A sheet guard lies on the flat front face of a spindle body and must not slide sideways. We need a small raised key for it to locate on.

Take the body's front face and the spindle axis as datums. The guard is 2 mm thick. Its notch is 35.5 mm wide, centred level with the axis, and open towards the spindle. A hub of 29 mm radius turns at 15,000 rpm beside the key, and the body's edge lies 40 mm from the axis. Level with the axis, the face is flat only from 31.8 mm out, at the mouth of a round recess, to 39.2 mm, where the edge's chamfer starts. A chuck wider than the hub may pass 8 mm in front of the face, so stay below 7 mm, fasteners included. Expect a push of 20 N by hand. The guard comes off often and must drop on easily. Quantity: 200 a year, indoors in clean air.

The notch sets the length: 35 mm leaves 0.25 mm at each end. Between the hub at 29 mm and the body's edge at 40 mm I place an 8 mm wide key, centred 36 mm out, so 3 mm stays free beside the hub. It clears the recess by 0.2 mm and overhangs the chamfer by 0.8 mm, which leaves 7.2 mm of its width bearing on the face.

It stands 6 mm high. That is three times the guard's thickness and still 2 mm below the chuck. Round ends and a 0.3 mm chamfer round the top help the guard to drop on.

Two M1.6 cap screws, 27.5 mm apart, hold it. Their heads are 1.6 mm high in counterbores 1.7 mm deep, so nothing catches the sheet. Even if the screws took the whole push in shear, 20 N over two sections of 1.27 mm² is 8 MPa.

It is milled from 6061 flat bar, turned over and faced to height, then nickel-plated.

CAD program (build123d, mm):

```python
"""Side block. The origin is the middle of its seat on the body's front face; the spindle axis is at X = 36, and the key stands towards -Z."""

from build123d import *

CLEAR = {1.6: 1.8, 2: 2.4, 2.5: 2.9, 4: 4.5}
CBORE = {1.6: 3.3, 2.5: 4.8, 4: 7.4}
EDGE = 0.3
SIDE_L = 35
SIDE_W = 8
SIDE_H = 6
SIDE_PITCH = 27.5
SIDE_CBORE_L = 1.7
SIDE_HOLES = (-SIDE_PITCH / 2, SIDE_PITCH / 2)


def on_front(z, points):
    """Places on a face that looks forward."""
    return [Pos(x, y, z) * Rot(180, 0, 0) for x, y in points]


def side_outline():
    with BuildSketch() as outline:
        SlotOverall(SIDE_L, SIDE_W, rotation=90)
    return outline.sketch


with BuildPart() as block:
    extrude(side_outline(), -SIDE_H)
    chamfer(block.edges().group_by(Axis.Z)[0], EDGE)
    with Locations(on_front(-SIDE_H, [(0, y) for y in SIDE_HOLES])):
        CounterBoreHole(CLEAR[1.6] / 2, CBORE[1.6] / 2, SIDE_CBORE_L)

result = block.part
```
